- Weather cover over a satellite antenna on top of a drone's mast.
- It must let signals of about 190 to 250 mm wavelength through from the whole sky.
- Seat: a flat rim 86 across, with a step inside it, 80.6 across and 3 high. The cover never has to come off.
- Datum is the seat. The antenna element is 48 across, centred, and its top is 5 mm above the seat.
- Load: wind and handling only.
- Always in the open: sun, rain, -10 to +40 °C.
- Quantity: 400 a year.

Signals rule out metal and carbon fibre. ASA passes them and keeps its strength in sunlight without paint. A wall of 2 mm is about a hundredth of the wavelength, so it hardly disturbs reception, and it is stiff enough to handle.

The shape is a plain dome, 86 across to meet the rim flush and 19 high. It sheds water and has no flat top for it to stand on. The crown's inside is 17 mm above the seat, 12 mm clear of the element.

The skirt slips over the step. Its inside is 82 across at the edge and narrows upward, which leaves 0.7 mm for glue at the foot and about 0.3 mm at the top of the step. So the dome centres itself.

With no holes, clips or undercuts it comes from a simple two-part mould, gated by a pin on the crown.

The model, in build123d:

```python
"""Radome."""

import math
from build123d import *

WALL = 2
HEAD_R = 43
RADOME_ROWS = [(HEAD_R, 0), (42.4, 4), (38, 10), (28, 15.5), (15, 18.3), (0, 19)]


def inset(rows, wall):
    """The rows of a dome's inner skin."""
    inner = []
    for k, (r, z) in enumerate(rows):
        (r0, z0), (r1, z1) = rows[max(k - 1, 0)], rows[min(k + 1, len(rows) - 1)]
        run, up = math.hypot(r1 - r0, z1 - z0), math.copysign(1, rows[-1][1])
        last = k == len(rows) - 1
        inner.append((r - wall, z) if k == 0 else (r, z - up * wall) if last else (r - wall * abs(z1 - z0) / run, z - up * wall * abs(r1 - r0) / run))
    return inner


def dome_section(rows, skirt=0, draft=3):
    """Half section under a smooth curve through the rows; skirt carries it on past the rim."""
    up, lean = math.copysign(1, rows[-1][1]), math.tan(math.radians(draft))
    foot = [(rows[0][0] + skirt * lean, -up * skirt)] * bool(skirt)
    pole = [(0, rows[-1][1])] * bool(rows[-1][0])
    with BuildSketch(Plane.XZ) as sketch:
        with BuildLine():
            Spline(*rows, tangents=((-lean, up), (-1, 0)), tangent_scalars=(1, 1))
            Polyline(rows[-1], *pole, (0, -up * skirt), *foot, rows[0])
        make_face()
    return sketch.sketch


with BuildPart() as radome:
    revolve(dome_section(RADOME_ROWS), Axis.Z)
    revolve(dome_section(inset(RADOME_ROWS, WALL), 1), Axis.Z, mode=Mode.SUBTRACT)

result = radome.part
```
